- Clamps the front glass of a wide-angle camera lens in its cell.
- Datum: the plane where it touches the glass. The glass is 13.96 mm across, convex to the front with a radius of 13.7 mm, and must stay clear over 13 mm.
- The cell has an 18 x 0.5 mm inside thread, from 0.35 to 3.05 mm ahead of the datum. Beyond that its bore widens.
- Light arrives up to 31.5 degrees off the axis.
- It is tightened from the front, where only its front face can be reached, and must come out again for cleaning.
- No stray reflections towards the film.
- 1,500 a year.

A short threaded ring does the job: aluminium turned from tube and black anodised. The rear edge of its 13 mm bore bears on the convex face, right at the limit of the clear area, so the contact is a full circle that also helps to centre the glass.

The bore is straight for only 0.3 mm, then opens to 16 mm at the front. That slope is 33 degrees, just more than the steepest light, so it cuts off nothing that has passed the straight part.

At 2.6 mm long it engages about 2 mm of thread and stays 0.45 mm below the end of the cell's thread. The front face is still 1 mm wide before its chamfer, enough for two spanner notches 1.5 mm wide and 0.6 mm deep. Both ends of the thread are chamfered so that it starts easily beside the glass.

The part in CadQuery (millimetres):

```python
"""Front retainer."""

import cadquery as cq

THREAD_EDGE = 0.35
SPANNER_W, SPANNER_DEEP = 1.5, 0.6
MOUNT_D = 48
FRONT_CLEAR = (13, 12)
FRONT_THREAD = 18
RETAINER_L = 2.6


def retainer(thread, clear):
    """Half section of a turned piece as (radius, z);
    the outside runs from rear to front, then the bore runs back."""
    return [
        (thread / 2 - THREAD_EDGE, 0),
        (thread / 2, THREAD_EDGE),
        (thread / 2, RETAINER_L - THREAD_EDGE),
        (thread / 2 - THREAD_EDGE, RETAINER_L),
        (thread / 2 - 1, RETAINER_L),
        (clear / 2, 0.3),
        (clear / 2, 0),
    ]


half_section = retainer(FRONT_THREAD, FRONT_CLEAR[0])
face_z = RETAINER_L

ring = cq.Workplane("XZ").polyline(half_section).close().revolve(360, (0, 0), (0, 1))
spanner_slot = cq.Workplane("XY", origin=(0, 0, face_z)).box(MOUNT_D, SPANNER_W, 2 * SPANNER_DEEP)

result = ring.cut(spanner_slot)
```
